A cylinder's rod eye sits midway between two cheeks that stand 112.2 mm apart, yet the eye is only 30 mm wide. The 25 mm pin would bend badly if the eye pushed on its middle. Design the piece that spreads the thrust out to the cheeks.

Everything is centred on the eye:

- Rod eye: titanium, bore 34, from −15 to +15.
- Bushes: two, 25 × 28 × 25 mm, pressed in as near the cheeks as possible; the pin turns in them.
- Cheeks: at ±56.1; the piece must not rub on them.

Thrust is 31 kN in work and 50 kN at the relief valve's setting, square to the pin. The piece must stay put in the eye. Seawater all round. We build 20 cylinders a year.

This is a beam: pushed over 30 mm in the middle and held at two bushes, whose centres are 42.9 mm out. At 50 kN the moment is 25 kN × (42.9 − 7.5) = 890 N m. A tube with 34 mm outside and 28 mm bore has a section modulus of about 2,080 mm³, so it sees 425 MPa. Hardened 17-4PH stainless takes that. It stands salt well in the open, but still seawater can pit it in crevices, and there are some at the edges of the eye and the bushes. So rinse the joint with fresh water after each dive, and look for pits there whenever the pin is out.

It is turned from bar, hardened, ground and passivated. The length of 111.8 mm leaves 0.2 mm at each cheek.

Three outside diameters make it easy to fit. The leading end is 33.7 mm and slides through the eye. The middle 30 mm is 34.07 and presses in. The trailing end is 35.4, a shoulder that stops against the eye, so the tube centres itself. Small chamfers in the bore lead the bushes in.

CAD program (CadQuery, mm):

```python
"""Eye tube. Pressed into the rod eye; it takes the thrust to a bush beside each cheek, so the pin hardly bends."""

import cadquery as cq

PRESS = 0.07
LEAD_IN = 0.5
CHEEK_IN = 56.1
PIN_BUSH_D = 28
EYE_HALF = 15
TUBE_D = 34
TUBE_HALF = CHEEK_IN - 0.2


def tube_section():
    bore, seat, slip, stop = PIN_BUSH_D / 2, (TUBE_D + PRESS) / 2, TUBE_D / 2 - 0.15, TUBE_D / 2 + 0.7
    return [(bore, LEAD_IN - TUBE_HALF), (bore + LEAD_IN, -TUBE_HALF), (stop, -TUBE_HALF), (stop, -EYE_HALF), (seat, -EYE_HALF), (seat, EYE_HALF), (slip, EYE_HALF + 1),
            (slip, TUBE_HALF), (bore + LEAD_IN, TUBE_HALF), (bore, TUBE_HALF - LEAD_IN)]


result = cq.Workplane("XZ").polyline(tube_section()).close().revolve(360, (0, 0), (0, 1))
```
